At each end of a wound motor tooth, something must keep the wire off the iron and hold the coil in shape. Radii are from the motor's axis.

- Tooth: 16 mm wide from radius 59.5 to 79 mm. Its shoe flares inward of that, at 30° to the tangent; the yoke lies outward, with a notch 8 mm wide from radius 87 mm.
- Coil: 1.8 mm wire between radii 60.5 and 78 mm, built up 7 mm at the inner end and 12 mm at the outer.
- Film 0.5 mm thick covers the tooth's flanks, the back of its shoe and the yoke's face toward the coil, and must run on 4 mm past the iron without a step.
- A 178 mm bore passes over the part. The stator's own bore, 112 mm, must stay clear for the rotor.
- The next tooth is 30° away; a 4.7 mm peg must pass between the two parts at radius 81.5 mm.
- 400 V winding, potted; flame-retardant.
- 72,000 a year.

The shape is a saddle between two walls, and at 72,000 a year it's a moulding. PA6-GF30 V0 insulates, stands up to winding tension and meets the flame requirement.

The saddle is as wide as the iron, and the walls are flush with shoe and yoke, so the film runs straight on. The inner wall's legs end at radius 56.4 mm, just clear of the stator's bore. The saddle is 6 mm high, which gives the film its 4 mm lap, and its edges are rounded to 3 mm for the wire to bend over. The coil then reaches about 13 mm above the iron at its inner end and 18 mm at the outer. The walls are 15 and 19 mm high to hold it.

The outer wall is 38 mm wide at its foot and tapers by 1° a side, which leaves 4.8 mm near its top for the peg. The saddle is hollow from the iron side, so its top is 2.2 mm thick, like the walls, and won't sink. A 3 mm lug drops into the yoke's notch and locates the part before winding.

CAD program (build123d, mm):

```python
"""Tooth cap. Saddle and walls are flush with the slot's iron, so that the liners run on over them."""

import math
from build123d import *

HOUSING_LAND_D = 178
TOOTH_W = 16
YOKE_X = 79
SHOE_X = 59.5
SHOE_SLOPE = 30
NOTCH_X = 87
NOTCH_W = 8
CAP_WALL, CAP_SADDLE, CAP_SADDLE_R, CAP_H, CAP_INNER_H, CAP_W, CAP_SHOE_LEG, CAP_LUG = 2.2, 6, 3, 19, 15, 38, 4.5, 3
OUTWARD = (Align.MIN, Align.CENTER)


def polar(r, angle):
    return r * math.cos(math.radians(angle)), r * math.sin(math.radians(angle))


def slope(angle):
    return math.tan(math.radians(angle))


def mirrored(points, sx, sy):
    return [(sx * x, sy * y, *r) for x, y, *r in points][:: sx * sy]


def outline(points, plane=Plane.XY):
    """A sketch through corners (x, y) or (x, y, radius)."""
    with BuildSketch(plane) as sketch:
        Polygon(*[p[:2] for p in points], align=None)
        for x, y, *radius in points:
            if radius:
                fillet(sketch.vertices().sort_by_distance((x, y, 0))[0], radius[0])
    return sketch.sketch


def drafted(sketch, height, angle, end_radius=0):
    """A level sketch drawn out by height along z, with sides that lean in by angle and the far edges rounded."""
    solids = []
    for face in sketch.faces():
        prism = Solid.extrude(face, (0, 0, height))
        sides = prism.faces() - prism.faces().filter_by(Plane.XY)
        solid = prism.draft(sides, Plane(face.center(), z_dir=(0, 0, height)), angle)
        end = solid.faces().sort_by(Axis.Z, reverse=height < 0)[-1]
        solids.append(solid.fillet(end_radius, end.edges()) if end_radius else solid)
    return solids


def on_shoe(along, off=0):
    """A place along the back of a tooth's shoe, and so far off it into the slot."""
    out, down = polar(1, SHOE_SLOPE)
    return SHOE_X - along * down + off * out, TOOTH_W / 2 + along * out + off * down


back, w = HOUSING_LAND_D / 2 - 0.3, CAP_WALL
shoe = [on_shoe(0), on_shoe(CAP_SHOE_LEG), on_shoe(CAP_SHOE_LEG, -w), on_shoe(w * slope(SHOE_SLOPE / 2), -w)]
saddle = [(TOOTH_W / 2, 0), (TOOTH_W / 2 - 0.1, CAP_SADDLE, CAP_SADDLE_R)]
floor = [(back, NOTCH_W / 2), (YOKE_X + 1, CAP_W / 2 - 3)]
with BuildPart() as cap:
    with BuildSketch(), Locations((YOKE_X, 0)):
        Rectangle(w, CAP_W, align=OUTWARD)
    extrude(amount=CAP_H, taper=1)
    add(drafted(outline(shoe + mirrored(shoe, 1, -1)), CAP_INNER_H, 1))
    extrude(outline(saddle + mirrored(saddle, -1, 1), Plane.YZ.offset(SHOE_X - 1)), YOKE_X - SHOE_X + 2)  # the wire bends over it
    extrude(outline(floor + mirrored(floor, 1, -1)), w, taper=2)
    with BuildSketch(mode=Mode.PRIVATE) as hollow, Locations((SHOE_X + 0.5, 0)):
        RectangleRounded(YOKE_X - SHOE_X - 1, TOOTH_W - 2 * w, 1.5, align=OUTWARD)
    add(drafted(hollow.sketch, CAP_SADDLE - w, 2, 0.8), mode=Mode.SUBTRACT)
    with BuildSketch(mode=Mode.PRIVATE) as lug, Locations((NOTCH_X + 0.1, 0)):
        Rectangle(back - NOTCH_X - 0.2, NOTCH_W - 0.6, align=OUTWARD)
    add(drafted(lug.sketch, -CAP_LUG, 2))

result = cap.part
```
